An 11 W processor on a server card is cooled by passing air alone. Design the part that gives its heat to the air. The origin is the centre of the part's underside; x runs along the airflow and z away from the board.

- Heat enters through a 13 x 13 mm die at the origin, by way of a thin thermal film (2 K).
- Air: 45 °C, normally 2 m/s, 1 m/s at the slowest. Die limit: 110 °C.
- A 1.4 mm spring wire presses the part down with 20 to 50 N. It runs along x at y 0, with its lowest point at z 2.4, and must be kept from moving sideways. It must be free to slide along x.
- Room: 36.5 mm in x, 44 mm in y, 12 mm in z.
- Mass: 20 g at most.
- Yearly need: 100,000.

Air and wire both run along x, so one constant section can serve both, and extrusion suits it. The part is 6063 aluminium, sawn to 35.5 mm, tumbled and anodised black. It weighs 16 g; copper would weigh 53 g.

Ten fins at 4.1 mm pitch stand on a 2 mm base, 38 mm wide and 10.5 mm high overall. They taper from 1.1 to 0.9 mm, with rounded roots and tips for the extrusion die. Between the two middle fins a rib rises to 4.5 mm. Its groove is 1.7 mm wide with a round floor at 2.4 mm, so the wire has 0.15 mm on each side.

The surface is about 0.007 m². At 2 m/s, with 40 W/m²K assumed, it stands 39 K above the air between the fins, which itself warms by 11 K on average, so the die comes to about 97 °C. At 1 m/s it would reach about 120 °C unless the board takes some 1.5 W, so that case must be tested.

CAD program (CadQuery, mm):

```python
"""Heat sink."""

import cadquery as cq

SINK_L, SINK_H, SINK_BASE = 35.5, 10.5, 2
FINS, FIN_PITCH, FIN_ROOT, FIN_TIP, FIN_R = 10, 4.1, 1.1, 0.9, 0.4
RIB_H, GROOVE_W, GROOVE_FLOOR = 4.5, 1.7, 2.4


def row(count, pitch):
    return [(k - (count - 1) / 2) * pitch for k in range(count)]


def sink_outline():
    half_width = ((FINS - 1) * FIN_PITCH + FIN_ROOT) / 2
    points = [(-half_width, 0)]
    for y in row(FINS, FIN_PITCH):
        points += [(y - FIN_ROOT / 2, SINK_BASE), (y - FIN_TIP / 2, SINK_H),
                   (y + FIN_TIP / 2, SINK_H), (y + FIN_ROOT / 2, SINK_BASE)]
    return points + [(half_width, 0)]


def is_root_or_bottom(edge):
    c = edge.Center()
    root = abs(c.z - SINK_BASE) < 0.01 and abs(c.y) < (FINS - 1) * FIN_PITCH / 2
    return root or abs(c.z) < 0.01


rib = cq.Workplane("XY").box(SINK_L, FIN_PITCH, RIB_H, centered=(True, True, False))

# the clip's groove
groove = (
    cq.Workplane("YZ")
    .center(0, RIB_H)
    .slot2D(2 * (RIB_H - GROOVE_FLOOR), GROOVE_W, 90)
    .extrude(SINK_L / 2, both=True)
)

result = (
    cq.Workplane("YZ")
    .polyline(sink_outline())
    .close()
    .extrude(SINK_L / 2, both=True)
    .union(rib)
    .edges("|X")
    .filter(is_root_or_bottom)
    .fillet(FIN_R)
    .edges("|X and >Z")
    .fillet(FIN_R / 2)
    .cut(groove)
)
```
